- Holds the top handle of a hanging cutter above the round rear cap of its cylinder.
- Datum: the handle's M8 cross screw. The cap, 304 stainless and 82 mm across, has its top 86 mm below the screw and its rear face 13 mm forward of it. That rear edge is rounded to 3 mm.
- The grip runs forward and rises by 15°. Its end piece is 37 mm across, with a slot 11.6 mm wide whose flat floor lies 15 mm ahead of the screw, square to the grip.
- A pull of 300 N, from any side, acts at mid-grip: 111 mm ahead of the screw and 30 mm above it.
- Air tubes come down along it and have to be tied.
- Washed daily with hot water.
- Yearly need: 150.

A sideways pull on the grip both bends and twists this piece, so the foot matters most. I laser cut it from 304 plate, grind it to 11.5 mm for the slot, and TIG weld it to the cap.

The foot lies 20 mm along the cap's top and hooks 10 mm down behind its rear face. The weld then runs round a corner and resists tipping better than a bead on top alone. The inside corner has the cap's own 3 mm radius.

The post is about 30 mm wide. Bending across its thin side is 300 × 116 / (30 × 11.5² / 6) = 53 MPa. The pull also acts 94 mm ahead of the post's middle at the cap, and this twist adds a shear of 300 × 94 / (0.26 × 30 × 11.5²) = 27 MPa. Together they make √(53² + 3 × 27²) = 71 MPa, against a yield of 205.

The head leans by 15°, so its front edge lies flat on the slot's floor and the handle can't turn about the screw. The rear top corner is rounded to 14 mm. Besides the 8.5 mm screw hole there is a 5 mm hole lower down for the tube tie.

The part in CadQuery (millimetres):

```python
"""Post."""

import math

import cadquery as cq

STROKE = 140
PISTON_L = 40
CAP_D = 82
CAP_L = 62
SEAM_Z = 207
SOCKET = 31
PISTON_Z = SEAM_Z - SOCKET + STROKE
CAP_Z = PISTON_Z + PISTON_L - SOCKET  # the cap's front face, with the cap screwed home on the cylinder's barrel; it is backed off by less than a turn to stand the handle upright, and a threaded ring on the barrel locks it there
TOP_HANDLE_AT = (127, 400)
HANDLE_TILT = 15
STALK_W, STALK_T, POST_HEEL, M8_CLEAR = 30, 11.5, 10, 8.5
POST_TIE = (7, -68)
TIE_D = 5
BODY_D = 37


def plate(corners, thickness):
    """A flat plate through corners, rounded where they give a radius."""
    body = (
        cq.Workplane("XY", origin=(0, 0, -thickness / 2))
        .polyline([c[:2] for c in corners])
        .close()
        .extrude(thickness)
    )
    for x, y, radius in (c for c in corners if len(c) == 3):
        body = body.edges("|Z").edges(cq.selectors.NearestToPointSelector((x, y, 0))).fillet(radius)
    return body


def leaning(x, y, *radius):
    """A corner of a post's head, which lies square to the grip."""
    a = math.radians(HANDLE_TILT)
    return (x * math.cos(a) - y * math.sin(a), x * math.sin(a) + y * math.cos(a), *radius)


HALF = STALK_W / 2
POST_X, POST_Y = TOP_HANDLE_AT[1] - CAP_Z - CAP_L, CAP_D / 2 - TOP_HANDLE_AT[0]  # the cap's rear corner, which the post's heel wraps
POST = [(POST_X - POST_HEEL, POST_Y - POST_HEEL, 3), (POST_X, POST_Y - POST_HEEL), (POST_X, POST_Y, 3), (POST_X + STALK_W - POST_HEEL, POST_Y),
        leaning(HALF, -BODY_D / 2), leaning(HALF, HALF, 2), leaning(-HALF, HALF, 14)]

result = (
    plate(POST, STALK_T)
    .faces(">Z")
    .workplane(origin=(0, 0, 0))
    .hole(M8_CLEAR)
    .pushPoints([POST_TIE])
    .hole(TIE_D)
)
```
